- Fills the space between a transformer coil's end and the yoke, insulates there, and lets cooling air into the coil.
- Datum: the limb's centre. The limb measures 44 mm in x and 70 mm in y.
- The yoke covers y ±35, from x +22 toward the other limb at x −100, which carries a like coil.
- Yokes are 114 mm apart; the coil is 107 mm high, with one of these parts at each end.
- Coil: bore 46 × 72 mm, outside 97.2 × 123.2 mm. Its copper ends 6.5 mm inside each end.
- The coil's air duct is 4 mm wide, centred at x ±34.5 and y ±47.5.
- Mains voltage to the earthed yoke: at least 5.5 mm in air. Up to 110 °C, varnish dip.
- 4,800 a year.

Two cheeks share the 7 mm that the coil leaves between the yokes. At 3 mm each, 1 mm of play remains for lacing in the upper yoke. The copper then stands 6.5 + 3 = 9.5 mm from the yoke. Glass-epoxy laminate keeps its thickness at 110 °C and bonds in the varnish.

The opening is 46 × 72 mm, like the coil's bore. In x the plate follows the coil's outside. In y I cut it off at ±39.5 mm: that is 4.5 mm past the yoke, and it leaves the duct at y ±47.5 fully open at front and rear.

On the outer side, at x +34.5, no yoke covers the duct, so a slot of 56 × 5 mm opens it there too. On the inner side the yoke lies over most of the duct, and a slot would gain little.

The shape is flat, so it is routed from sheet held down with tape, and needs no die.

CAD program (OpenSCAD, mm):

```openscad
// Coil cheek. Packs the coil against the yoke. The duct stays open at front and rear, and through a slot on the outer side.

$fn = 192;

LIMB = 44;
STACK = 70;
LIMB_X = 50;
CHEEK_T = 3;
CHEEK_RIM = 4.5;
CHEEK_VENT = [56, 5];
COIL_PLAY = 1;
// builds, from the former's bore
DUCT = [9.5, 13.5];
WRAP = [25, 25.6];
DUCT_SPAN = LIMB + 2 * COIL_PLAY + DUCT[0] + DUCT[1];

eps = 0.01;

module rounded_rectangle(size, r) {
    offset(r = r)
        square([size[0] - 2 * r, size[1] - 2 * r], center = true);
}

module coil_outline(build) {
    rounded_rectangle([LIMB + 2 * (COIL_PLAY + build), STACK + 2 * (COIL_PLAY + build)], 1 + build);
}

module slot(length, width) {
    hull()
        for (y = [-1, 1])
            translate([0, y * (length - width) / 2])
                circle(d = width);
}

module cheek() {
    difference() {
        linear_extrude(CHEEK_T)
            intersection() {
                coil_outline(WRAP[1]);
                square([2 * LIMB_X, STACK + 2 * CHEEK_RIM], center = true);
            }
        translate([0, 0, -eps])
            linear_extrude(CHEEK_T + 2 * eps) {
                rounded_rectangle([LIMB + 2 * COIL_PLAY, STACK + 2 * COIL_PLAY], 1.5);
                translate([DUCT_SPAN / 2, 0])
                    slot(CHEEK_VENT[0], CHEEK_VENT[1]);
            }
    }
}

cheek();
```
